- Carries the roller cage of a tube pump and takes its drive from a motor coupling.
- Datum: the middle of the cage; + is the front.
- Two ball bearings, bore 10 mm, 5 mm wide, with inner faces at ±44.5 mm.
- Two discs, bore 11 mm, sit from ±40.4 to ±44.5 mm. Each is driven by a 2 mm cross pin at ±42.15 mm, and the bearing's inner ring must clamp it.
- The rollers leave a clear circle of 18 mm between the discs.
- The coupling's slot is 3.1 mm wide, from -61 to -69 mm.
- The front end must stay behind +51 mm. From there a fitter must see the drive's angle and turn the shaft with a blade.
- Torque 2 N m at most, 300 rpm.
- Reagent may leak on it. 120 a year.

The diameters step down outward, so everything goes on from the ends: 14 mm between the discs, 11.02 mm under them and 10.004 mm under the bearings. The 14 mm part gives each disc a shoulder. The disc seat stops at 44.3 mm, 0.2 mm short of the bearing, so the inner ring presses on the disc and not on the shaft.

At the rear a tang 3 mm thick and 8 mm long enters the coupling, with 0.8 mm bevels to find the slot. It is the weakest section: 2,000/(0.27 x 10 x 3²) = 82 MPa in torsion.

The front end, at 50.5 mm, has a slot 3.1 mm wide and 4 mm deep, cut in line with the tang. It shows the tang's angle and takes the blade.

Stainless 303 resists reagent and turns well. Tang and slot are milled afterwards, and the cross holes drilled in a jig.

CAD program (build123d, mm):

```python
"""Rotor shaft."""

import math
from functools import cache
from build123d import *

LEAD_IN = 0.4
PIN_FIT = 0.02  # by which a pin's hole is reamed under to hold it, or over to slide on it
CHANNELS = 8
CASSETTE_PITCH = 10
HEAD_GAP = CHANNELS * CASSETTE_PITCH
ROTOR_BEARING = (10, 19, 5)
DISC_ROOM_H = 4.5
END_FLOAT = 0.2
BEARING_AT = HEAD_GAP / 2 + DISC_ROOM_H
DISC_T = 3.5
DISC_BORE = 11
DISC_AT = 40.4
DISC_PRESS = 0.02
DISC_SEAT_END = BEARING_AT - END_FLOAT
SHAFT_D, SHAFT_FRONT, SHAFT_BACK = 14, 50.5, -68
CROSS_PIN_D = 2
CROSS_PIN_AT = DISC_AT + DISC_T / 2
DISC_SEAT_D, JOURNAL_SEAT_D = DISC_BORE + DISC_PRESS, ROTOR_BEARING[0] + 0.004  # the bearings sit on k5 journals
TANG_W, TANG_L, TANG_PLAY, TANG_LEAD, STACK_SLOT_L = 3, 8, 0.1, 0.8, 4
UP = (Align.CENTER, Align.CENTER, Align.MIN)
DOWN = (Align.CENTER, Align.CENTER, Align.MAX)
CUT = Mode.SUBTRACT


def holes(plane, points, d, depth):
    """Plain holes that go from the plane into the piece."""
    with Locations(plane), Locations(*points):
        Cylinder(d / 2, depth, align=DOWN, mode=CUT)


@cache
def make_rotor_shaft():
    """A tang at the rear stands in the coupling; the slot at the front shows the tang's angle and takes a blade."""
    with BuildPart() as shaft:
        with Locations((0, 0, SHAFT_BACK)):
            Cylinder(JOURNAL_SEAT_D / 2, SHAFT_FRONT - SHAFT_BACK, align=UP)
        chamfer(shaft.edges().filter_by(GeomType.CIRCLE), LEAD_IN)
        Cylinder(DISC_SEAT_D / 2, 2 * DISC_SEAT_END)
        Cylinder(SHAFT_D / 2, 2 * DISC_AT)
        with Locations((0, 0, SHAFT_FRONT)):
            Box(SHAFT_D, TANG_W + TANG_PLAY, STACK_SLOT_L, align=DOWN, mode=CUT)
        with Locations(*((0, s * (TANG_W + SHAFT_D) / 2, SHAFT_BACK) for s in (-1, 1))):
            Box(SHAFT_D, SHAFT_D, TANG_L, align=UP, mode=CUT)
        with Locations(*((0, s * TANG_W / 2, SHAFT_BACK) for s in (-1, 1))):
            Box(SHAFT_D, TANG_LEAD * math.sqrt(2), TANG_LEAD * math.sqrt(2), rotation=(45, 0, 0), mode=CUT)
        holes(Plane.YZ.offset(SHAFT_D / 2), [(0, s * CROSS_PIN_AT) for s in (-1, 1)], CROSS_PIN_D - PIN_FIT, SHAFT_D)
    return shaft.part


result = make_rotor_shaft()
```
